The pump box under our spraying drone is folded from 0.8 mm 5052 sheet. Its four upright corners close but aren't joined. Design the piece that ties the two walls of a corner together from inside; 120 a year.

Heights are from the box's underside. The walls meet at 90 degrees. The inside is free from the floor bend at 2 mm up to the bend of a ledge at 94 mm. In one corner a screw head on the side wall begins 11.3 mm from the inner corner, 87 mm up. Straight across the box, the other side wall has a 10 mm hole that lets a driver through to that screw; it begins 9.2 mm from its own inner corner.

The aircraft lands on this box. Up to 600 N comes down on the ledges of the two side walls, as much as 12 mm inboard, and tries to fold those walls inwards: 1.8 N m for each corner. Mist and rinse water get inside. The box is powder coated after assembly.

A plain angle lets each side wall lean on its end wall. It is the box's own 5052-H32 in the same 0.8 mm, so both sheets heat alike when they are spot-welded, and box and angle are then coated together.

The legs are 10 mm: room for a row of welds, and 1.3 mm short of the screw head, so all four corners take the same piece. Set from 18 to 88 mm up, it covers 0.8 mm of the driver's hole in the corner across from there. That leaves 4.2 mm beside the driver's axis, and the screw's 5.7 mm head needs only 2.85 mm. The length is 70 mm. It stays clear of the bends at floor and ledge and spreads the welds over most of the wall's height. With welds about 60 mm apart, 1.8 N m asks roughly 30 N of each end weld.

The inner bend radius is 1 mm. It is a laser-cut strip with one bend and no holes, tumbled before welding.

The model, in FreeCAD:

```python
"""Corner angle. Ties two walls of the box together. It lies along y, with its outer corner at the origin."""

import math

import FreeCAD as App
import Part
from FreeCAD import Vector

BOX_T = 0.8
BOX_BEND = 1
ANGLE_LEG = 10
ANGLE_L = 70

y = -ANGLE_L / 2
c = BOX_T + BOX_BEND  # bend centre in x and z, also the outer bend radius
outer_mid = c - c * math.sqrt(0.5)
inner_mid = c - BOX_BEND * math.sqrt(0.5)

section = Part.Wire([
    Part.LineSegment(Vector(0, y, ANGLE_LEG), Vector(0, y, c)).toShape(),
    Part.Arc(Vector(0, y, c), Vector(outer_mid, y, outer_mid), Vector(c, y, 0)).toShape(),
    Part.LineSegment(Vector(c, y, 0), Vector(ANGLE_LEG, y, 0)).toShape(),
    Part.LineSegment(Vector(ANGLE_LEG, y, 0), Vector(ANGLE_LEG, y, BOX_T)).toShape(),
    Part.LineSegment(Vector(ANGLE_LEG, y, BOX_T), Vector(c, y, BOX_T)).toShape(),
    Part.Arc(Vector(c, y, BOX_T), Vector(inner_mid, y, inner_mid), Vector(BOX_T, y, c)).toShape(),
    Part.LineSegment(Vector(BOX_T, y, c), Vector(BOX_T, y, ANGLE_LEG)).toShape(),
    Part.LineSegment(Vector(BOX_T, y, ANGLE_LEG), Vector(0, y, ANGLE_LEG)).toShape(),
])
angle = Part.Face(section).extrude(Vector(0, ANGLE_L, 0))

result = angle
Part.show(result)
```
